This part carries a wall printer's print unit up and down a mast, 300 a year. From the middle of the housing's lower edge (y to the wall, z up; housing 298 wide, 285 high), the guide wheels, which run in the columns' slots, have their axles at y = ±132.5; belt clamps come behind y = 0 with screws 32 apart, at z = 173 and 253; two slide rails lie at z = 40 and 100, with M3 screws at y = -65, -15, 60 and 135; a tank shelf is held at z = 167, y = ±35 and ±57; and cables pass through at y = -16.5, z = 131. Screws also hold the slide's motor plate (M4 from behind, y = -98, z = 52 and 86), the slide's end stop (M6, y = 63, z = 70), the drag chain's end (M4, y = -33.5, z = 56 and 76), the back of the tanks' housing (M3, y = ±57, z = 262) and, in this part's side edges, the covers (M3, z = 140 on both sides, z = 28 and 112 at y = -149 only). The 3.6 kg head hangs up to 400 mm to the wall side and is lifted at up to 7 m/s², rubber stops meet this part at y = 100, and at the lowest point a guard (y = -62 to 42) lies 25.5 mm below the housing, where a finger must stay safe.

The head's overhang sets the wheel spacing. It makes 3.6 × (9.81 + 7) × 0.40 = 24 N m, so I put the wheels as far apart as the housing allows, at z = 16 and 269. Over those 253 mm each loaded wheel takes 95 N.

One 8 mm aluminium plate takes all the threads and screws, laser-cut, then counterbored, drilled, reamed and tapped. The wheels at y = -132.5 have M6 threads; those opposite have 10 mm holes for eccentric bushes, which take up play. Two dowel holes under the lower rail set it straight.

Between z = 151 and 253 the plate narrows to 170 mm, which saves 0.28 kg of moving mass and leaves a yoke for the upper wheels. It stands 4 mm proud of the housing above and below, so that the plate and not the covers meets the stops. Over the guard it is cut back flush, to keep the 25 mm for a finger.

The model, in OpenSCAD:

```openscad
// Carriage plate.

$fn = 96;
eps = 0.01;

SIDES = [-1, 1];
PITCH_M3 = 0.5;
CLEAR_M3 = 3.4;
CLEAR_M4 = 4.5;
HEAD_M4 = 8;
DOWEL_D = 3;
DOWEL_SEAT = 2.98;
PLATE_T = 8;
THICK_T = 10;
COVER_T = 1.2;
PROFILE = 40;
CLAMP_HOLES = 32;
WHEEL_OFFSET = 12.5;
MAST_Y = 400;
COLUMN_PITCH = 200;
TIE_H = 40;
CARRIAGE_Z = 290;
CARRIAGE_W = 298;
HOUSING_H = 285;
PLATE_PROUD = 4;
CARRIAGE_WHEEL_Y = (COLUMN_PITCH + PROFILE) / 2 + WHEEL_OFFSET;
CARRIAGE_WHEEL_ZS = [16, 269];
ECCENTRIC = 0.75;
ECCENTRIC_D = 10;
LIFT_CLAMP_ZS = [253, 173];  // a clamp for each end of the belt
CABLE_HOLE_D = 26;
CABLE_HOLE_Z = 131;
TANK_EDGE_ZS = [140];
BOARD_EDGE_ZS = [28, 112];
// behind the tanks the plate narrows, under a yoke for the upper wheels
WAIST_W = 170;
YOKE_Z = 253;
GUARD_RELIEF = 140;  // over the drive guard, the plate ends flush with the housing
CHAIN_Y = 327.5;
CHAIN_R = 28;
CHAIN_PITCH = 13;
CHAIN_LINKS = 92;
CHAIN_TIE_Z = 1540;
CHAIN_BEND_Z = CHAIN_TIE_Z - TIE_H / 2 - CHAIN_LINKS * CHAIN_PITCH;
CHAIN_END_L = 4 * CHAIN_PITCH;
CHAIN_LUG_Y = -17;
CHAIN_HOLES = 20;
GUIDE_START = -75;
GUIDE_ZS = [40, 100];
GUIDE_HOLES = [10, 60, 135, 210];
GUIDE_W = 12;
GUIDE_DOWEL_YS = [-50, 120];
GAP_STOP_Y = 63;
SCREW_Z = 70;
GAP_PLATE_Y = -103;
GAP_PLATE_HOLES = [52, 86];
SHELF_Z = 150;
SHELF_SCREWS = [-57, -35, 35, 57];
SHELF_SCREW_Z = 167;
LEDGE_Z = SHELF_Z + COVER_T;
TANK_BACK_POSTS = [for (s = SIDES) [s * SHELF_SCREWS[3], 262]];

GUIDE_SCREWS = [for (y = GUIDE_HOLES, z = GUIDE_ZS) [GUIDE_START + y, z]];
CHAIN_END_SCREWS = [for (k = [0, 1]) [
    CHAIN_Y + 2 * CHAIN_R + CHAIN_LUG_Y - MAST_Y,
    CHAIN_BEND_Z + CHAIN_END_L - 10 - k * CHAIN_HOLES - CARRIAGE_Z
]];
GUIDE_DOWELS = [for (y = GUIDE_DOWEL_YS) [y, GUIDE_ZS[0] - (GUIDE_W + DOWEL_D) / 2]];
GAP_PLATE_SCREWS = [for (z = GAP_PLATE_HOLES) [GAP_PLATE_Y + THICK_T / 2, z]];

w = CARRIAGE_W / 2;
back = -PLATE_T;

module rounded_rectangle(width, height, r) {
    offset(r = r)
        square([width - 2 * r, height - 2 * r], center = true);
}

module holes(points, d) {
    for (p = points)
        translate(p) circle(d = d);
}

// Lays a YZ profile on the back of the plate, rising along +x.
module on_back() {
    translate([back, 0, 0]) rotate([90, 0, 90]) children();
}

// Blind M3 thread in a side edge, drilled three pitches deeper.
module edge_tap(s, z, depth) {
    translate([back / 2, s * (w + eps), z])
        rotate([s * 90, 0, 0]) {
            cylinder(d = 3, h = depth + eps);
            cylinder(d = 3 - PITCH_M3, h = depth + 3 * PITCH_M3 + eps);
        }
}

module profile() {
    difference() {
        translate([0, HOUSING_H / 2])
            rounded_rectangle(CARRIAGE_W, HOUSING_H + 2 * PLATE_PROUD, 3);
        for (s = SIDES)
            translate([s * w, (LEDGE_Z + YOKE_Z) / 2])
                rounded_rectangle(CARRIAGE_W - WAIST_W, YOKE_Z - LEDGE_Z, 10);
        holes([[CHAIN_Y + 2 * CHAIN_R - MAST_Y, CABLE_HOLE_Z]], CABLE_HOLE_D);
        translate([0, -PLATE_PROUD])
            rounded_rectangle(GUARD_RELIEF, 2 * PLATE_PROUD, 3);

        holes(GUIDE_DOWELS, DOWEL_SEAT);
        holes([for (z = CARRIAGE_WHEEL_ZS) [-CARRIAGE_WHEEL_Y, z]], 6);
        holes([for (s = SIDES, z = LIFT_CLAMP_ZS) [s * CLAMP_HOLES / 2, z]], 6);
        holes([[GAP_STOP_Y, SCREW_Z]], 6);
        holes([for (z = CARRIAGE_WHEEL_ZS) [CARRIAGE_WHEEL_Y, z - ECCENTRIC]], ECCENTRIC_D);
        holes(GUIDE_SCREWS, 3);
        holes(TANK_BACK_POSTS, CLEAR_M3);
        holes([for (y = SHELF_SCREWS) [y, SHELF_SCREW_Z]], CLEAR_M4);
        holes(CHAIN_END_SCREWS, 4);
        holes(GAP_PLATE_SCREWS, CLEAR_M4);
    }
}

difference() {
    on_back() linear_extrude(PLATE_T) profile();

    // For cap screws whose heads sink 0.5 under the face.
    on_back()
        translate([0, 0, -eps])
            linear_extrude(4 + 0.5 + eps)
                holes(GAP_PLATE_SCREWS, HEAD_M4);

    for (s = SIDES, z = TANK_EDGE_ZS)
        edge_tap(s, z, 6);
    for (z = BOARD_EDGE_ZS)
        edge_tap(-1, z, 6);
}
```
